Each of the two steering handles of a walk-behind tracked machine ends in an upright steel tube, 25.4 mm outside and 19.4 mm inside. Design the piece that joins this tube to the deck.

Datum is the tube's axis where it meets the flat deck top. The deck is 2.3 mm sheet, carried under this point by a 40 mm square beam with 4 mm corners that runs across the machine. An M12 bolt comes up through the deck on the same axis, and its end stands 12.7 mm above the deck. The tube's lower end can start at any height from there up.

The worst load is an operator leaning on the grip with 200 N, 432 mm behind the axis, which puts 86 N·m on the joint in the fore-and-aft plane. A cross-piece higher up ties both handles together, so they can't twist. Mud and rain reach the joint. 120 a year.

The bolt sits inside the tube's outline, where no nut can be reached once the tube is welded on. So the foot itself is the nut: a 12.7 mm S235 plate, tapped M12 right through, with slightly more than one diameter of thread.

The moment acts fore and aft, so the plate is long that way: 70 mm. Its ends lie on sheet that gives, so at worst it tips about the end of the beam's flat, 16 mm from the bolt, and pulls the bolt with 86 / 0.016 = 5.4 kN, little for an M12. The plate bends most beside the tube if the sheet does hold its end, 35 mm from the bolt. The force there is 86 / 0.035 = 2.5 kN, over 22.3 mm: 2,500 × 22.3 / (34 × 12.7² / 6) = 61 MPa.

Across, 34 mm leaves a 4.3 mm ledge on each side of the tube, enough for the weld. The outline is laser-cut with 8 mm corners, and the thread is masked when the handles are painted.

The model, in FreeCAD:

```python
"""Handle foot."""

import FreeCAD as App
import Part
from FreeCAD import Vector

THICK = 12.7

piece = Part.makeBox(70, 34, THICK, Vector(-70 / 2, -34 / 2, 0))
corners = [e for e in piece.Edges if e.BoundBox.ZLength > THICK / 2]
piece = piece.makeFillet(8, corners)
piece = piece.cut(Part.makeCylinder(12 / 2, THICK + 2, Vector(0, 0, -1)))

result = piece
Part.show(result)
```
